- Ends the left wing of a survey drone and turns its tip upward, to cut drag in cruise.
- Datum: the wing's end face. There the chord is 180 mm; the section rises 20.2 mm above the chord plane and reaches 7.9 mm below it.
- The wing is hollow for at least 35 mm inboard of its end, inside skins 1 mm thick.
- It should rise at least 150 mm and reach no more than 150 mm outboard.
- Air load: about 20 N sideways at 33 m/s.
- It is the first thing to touch a door frame or the ground.
- Outdoors, painted to match the wing.
- Quantity: 100 a year.

The shape bends, tapers and sweeps at once, and 100 a year don't pay for a mould with two halves and a core. I print it in PA12, which is tough enough for knocks.

From the wing's end the section follows an arc of 75 mm radius and then runs straight, to a height of 170 mm. It reaches about 137 mm outboard. The chord shrinks from 180 to 66 mm, and the leading edge sweeps back.

The wall is 1.2 mm, since 20 N is little. The last 25 mm are solid, where knocks land and where a cavity would be too thin to clean.

A spigot 30 mm long enters the wing. It lies 1.2 mm inside the outer contour, which leaves room for the skin and glue, and has a wall of 2.2 mm. It is open at its end, so the powder comes out through it. The part is printed lying flat.

CAD program (FreeCAD, mm):

```python
"""Left winglet."""

import FreeCAD as App
import Part
from FreeCAD import Vector
from math import cos, degrees, hypot, pi, radians, sin, sqrt

BOND = 0.1  # glue line between a skin and what it lies on
LIP = 0.6  # half the thickness of a trailing edge
CHORD_Z, ROOT_X, PANEL_SPAN, DIHEDRAL = 510, 375, 1735, 0.5
TIP_CHORD = 180
TIP_SWEEP = 13
WING_WALL = 1  # the wing's skin, round the spigot
UPPER = (0.112, 0.33, 1.1, 0.55)
LOWER = (0.044, 0.2, 2.0, 0.3)
WINGLET_Z = 695
WINGLET_CANT = 62
WINGLET_BEND = 75
WINGLET_LE, WINGLET_CHORD = 208, 66


def fair(rows, at):
    """The row at any station, on smooth curves that pass through the given rows and never overshoot them."""
    rates = [[(v - u) / (b[0] - a[0]) for u, v in zip(a, b)] for a, b in zip(rows, rows[1:])]
    slopes = [rates[0], *([2 * p * q / (p + q) if p * q > 0 else 0 for p, q in zip(a, b)] for a, b in zip(rates, rates[1:])), rates[-1]]
    k = max(i for i in range(len(rows) - 1) if i == 0 or rows[i][0] <= at)
    h = rows[k + 1][0] - rows[k][0]
    t = (at - rows[k][0]) / h
    return [(1 + 2 * t) * (1 - t) ** 2 * a + t * (1 - t) ** 2 * h * p + t * t * (3 - 2 * t) * b + t * t * (t - 1) * h * q
            for a, b, p, q in zip(rows[k], rows[k + 1], slopes[k], slopes[k + 1])][1:]


def rise(s, chord, height, nose, tail, full, straight):
    """Height of half an aerofoil at s behind its leading edge: a round nose, a crest, and a straight run to the lip."""
    if s < nose:
        u = sqrt(max(s, 0) / nose)
        return (height + LIP) * (full * u + (3 - 2 * full) * u**2 + (full - 2) * u**3) - LIP
    t = max(1 - (chord - s) / tail, 0)
    return LIP + (height - LIP) * (1 - t * t / (straight * (2 - straight)) if t < straight else 2 * (1 - t) / (2 - straight))


def scaled(foil, chord):
    height, crest, full, straight = foil
    return height * chord, crest * chord, (1 - crest) * chord, full, straight


def curve(points):
    spline = Part.BSplineCurve()
    spline.interpolate(Points=points, Parameters=[float(i) for i in range(len(points))])
    return spline.toShape()


def foil_face(le, chord, upper, lower, thin=1.0, depth=0.0, short=0.0):
    """A whole section in the plane x = 0; or what lies depth inside it, ending short of the trailing edge."""
    sides = []
    for foil, side in ((upper, 1), (lower, -1)):
        shape = scaled((foil[0] * thin, *foil[1:]), chord)
        points = [Vector(0, le + depth, 0)]
        for k in range(1, 17):
            s = 2.2 * depth + (chord - short - 2.2 * depth) * (1 - cos(pi / 2 * k / 16))
            slope = (rise(s, chord, *shape) - rise(s - 0.01, chord, *shape)) / 0.01
            height = rise(s, chord, *shape) + (0 if depth else LIP * max(0, 1 - 10 * s / chord))
            points.append(Vector(0, le + s + depth * slope / hypot(1, slope), side * (height - depth / hypot(1, slope))))
        sides.append(points)
    return Part.Face(Part.Wire([curve(sides[0]), Part.makeLine(sides[0][-1], sides[1][-1]), curve(sides[1][::-1])]))


WING_AT = App.Placement(Vector(ROOT_X, 0, CHORD_Z), App.Rotation(Vector(0, 1, 0), -DIHEDRAL))  # the left wing
RIB_INSET = WING_WALL + BOND
WINGLET_WALL, SPIGOT_L = 1.2, 30
WINGLET_LAID = 46  # it is drawn as it lies in the printer, flat
WINGLET_TURN = radians(WINGLET_CANT - DIHEDRAL)
WINGLET_RUN = WINGLET_BEND * WINGLET_TURN + (WINGLET_Z - WING_AT.multVec(Vector(PANEL_SPAN, 0, 0)).z - WINGLET_BEND * (1 - cos(WINGLET_TURN))) / sin(WINGLET_TURN)
WINGLET = [(0, TIP_SWEEP, TIP_CHORD, 1), (30, 18, 176, 0.9), (80, 62, 146, 0.7), (WINGLET_RUN, WINGLET_LE, WINGLET_CHORD, 0.6)]  # run, leading edge, chord, thickness


def winglet_loft(start, end, depth=0.0):
    wires = []
    for s in (start + (end - start) * k / 14 for k in range(15)):
        a = min(s / WINGLET_BEND, WINGLET_TURN)
        rest = s - a * WINGLET_BEND
        le, chord, thin = fair(WINGLET, s)
        wire = foil_face(le, chord, UPPER, LOWER, thin, depth, 20 * depth / thin).OuterWire
        wire.Placement = App.Placement(
            Vector(WINGLET_BEND * sin(a) + rest * cos(a), 0, WINGLET_BEND * (1 - cos(a)) + rest * sin(a)),
            App.Rotation(Vector(0, 1, 0), -degrees(a)))
        wires.append(wire)
    return Part.makeLoft(wires, True, False, False, 8)


def make_left_winglet():
    winglet = winglet_loft(0, WINGLET_RUN)
    winglet = winglet.cut(winglet_loft(4, WINGLET_RUN - 25, WINGLET_WALL))
    spigot = foil_face(TIP_SWEEP, TIP_CHORD, UPPER, LOWER, depth=RIB_INSET + 0.1, short=30)
    winglet = winglet.fuse(spigot.translated(Vector(1, 0, 0)).extrude(Vector(-SPIGOT_L - 1, 0, 0))).removeSplitter()
    bore = foil_face(TIP_SWEEP, TIP_CHORD, UPPER, LOWER, depth=3.4, short=46)
    winglet = winglet.cut(bore.translated(Vector(7, 0, 0)).extrude(Vector(-SPIGOT_L - 8, 0, 0))).removeSplitter()
    return winglet.rotated(Vector(0, 0, 0), Vector(0, 1, 0), WINGLET_LAID)


result = make_left_winglet()
Part.show(result)
```
